Inside a hub motor, this part holds the wound stator on the fixed axle. Datum: axle axis, z = 0 at the tyre's middle, z outward.

- Axle: 17.03 mm seat from z = -4 to 10, with a 21 mm collar to stop on at z = -4. A 5 mm wide, 10 mm long key with round ends is centred at z = 2.5 and stands 2 mm out of the seat.
- Stator: 57 mm bore, from z = -7 to 13, pushed on from the inboard side. Its end insulators have a 61 mm bore.
- Turning parts to clear: a bearing boss 37 mm across beyond z = 12, the wheel's floor at z = 21.5, and the cover's hub, 42 mm across, inboard of z = -13.5.

It takes 13 Nm of peak torque and must keep the stator true, as the air gap is 0.5 mm. The stator's heat also leaves through it. 2,000 a year.

A380 aluminium is light and conducts heat, and die casting gives hub, web and rim in one shot. Bore, hub face and stator seat are then turned in one chucking, because any run-out eats into the 0.5 mm gap.

The hub is 13 mm long and 28 mm across. A 4 mm web with nine holes joins it to the rim. The rim is 0.09 mm over the stator's bore for a press fit and carries 15.5 mm of the stack. A lip 1.7 mm high at z = 13 stops the stator, and it passes inside the end insulators. It ends at z = 17.5, 4 mm short of the wheel's floor.

The keyway is broached right through. At the peak, 13 Nm at 9.5 mm is 1.4 kN on 2 x 5 mm of flank, or 137 MPa. That is close to what this alloy stands, so the press fit on the axle has to take a share.

CAD program (build123d, mm):

```python
"""Stator carrier."""

import math
from build123d import *

DRAFT = 0.6
STACK, STACK_Z = 20, -7
STATOR_BORE_R = 28.5
STACK_END = STACK_Z + STACK
RIM_PRESS = 0.09
SEAT_D = 17
CARRIER_Z = -4
CARRIER_H = 13
KEY = 5
KEY_SUNK = 3
CARRIER_HUB_R, CARRIER_RIM_R, WEB_Z, WEB_T, WEB_HOLES, WEB_HOLE_D = 14, 24.5, 1, 4, 9, 7


def tan(degrees):
    return math.tan(math.radians(degrees))


def polar(r, degrees):
    return r * math.cos(math.radians(degrees)), r * math.sin(math.radians(degrees))


def half_section(points, rounds=()):
    """A profile of (radius, z) to be revolved about Z; rounds are (index of a corner, radius)."""
    with BuildSketch() as sketch:
        Polygon(*points, align=None)
        for k, radius in rounds:
            fillet(sketch.vertices().sort_by_distance((*points[k], 0))[0], radius)
    return Plane.XZ * sketch.sketch


def post(d, z, height, draft=DRAFT):
    """A drafted round post, d across at its tip at z, whose root lies height away."""
    wide = d / 2 + abs(height) * tan(draft)
    with BuildPart() as part:
        revolve(half_section([(0, z), (d / 2, z), (wide, z + height), (0, z + height)]), Axis.Z)
    return part.part


CAST_DRAFT = 3
KEYWAY_TO = SEAT_D / 2 - KEY_SUNK + KEY + 0.3
CARRIER_R, CARRIER_LIP_R, CARRIER_END = STATOR_BORE_R + RIM_PRESS / 2, STATOR_BORE_R + 1.7, STACK_END + 4.5


def carrier_points():
    """The die-cast stator carrier's section: hub, web and rim, with a lip that the stator stops on."""
    bore, hub, rim, top = SEAT_D / 2, CARRIER_HUB_R, CARRIER_RIM_R, CARRIER_Z + CARRIER_H
    return [(bore + 0.5, CARRIER_Z), (hub - 0.4, CARRIER_Z), (hub, WEB_Z), (rim, WEB_Z), (rim + 0.4, CARRIER_Z + 1), (CARRIER_R - 0.5, CARRIER_Z + 1), (CARRIER_R, CARRIER_Z + 1.5),
            (CARRIER_R, STACK_END), (CARRIER_LIP_R, STACK_END), (CARRIER_LIP_R - 0.3, CARRIER_END), (rim + 0.7, CARRIER_END), (rim, WEB_Z + WEB_T), (hub, WEB_Z + WEB_T),
            (hub - 0.4, top), (bore, top), (bore, CARRIER_Z + 0.5)]


CARRIER_ROUNDS = [(2, 1), (3, 1), (11, 1), (12, 1)]
WEB_SPOTS = [polar((CARRIER_HUB_R + CARRIER_RIM_R) / 2, (k + 0.5) * 360 / WEB_HOLES) for k in range(WEB_HOLES)]


def web_holes():
    with BuildPart() as part:
        with Locations(WEB_SPOTS):
            add(post(WEB_HOLE_D, WEB_Z - 1, WEB_T + 2, CAST_DRAFT + 2))
    return part.part


with BuildPart() as part:
    revolve(half_section(carrier_points(), CARRIER_ROUNDS), Axis.Z)
    add(web_holes(), mode=Mode.SUBTRACT)
    Box(KEYWAY_TO, KEY, 2 * STACK, align=(Align.MIN, Align.CENTER, Align.CENTER), mode=Mode.SUBTRACT)

result = part.part
```
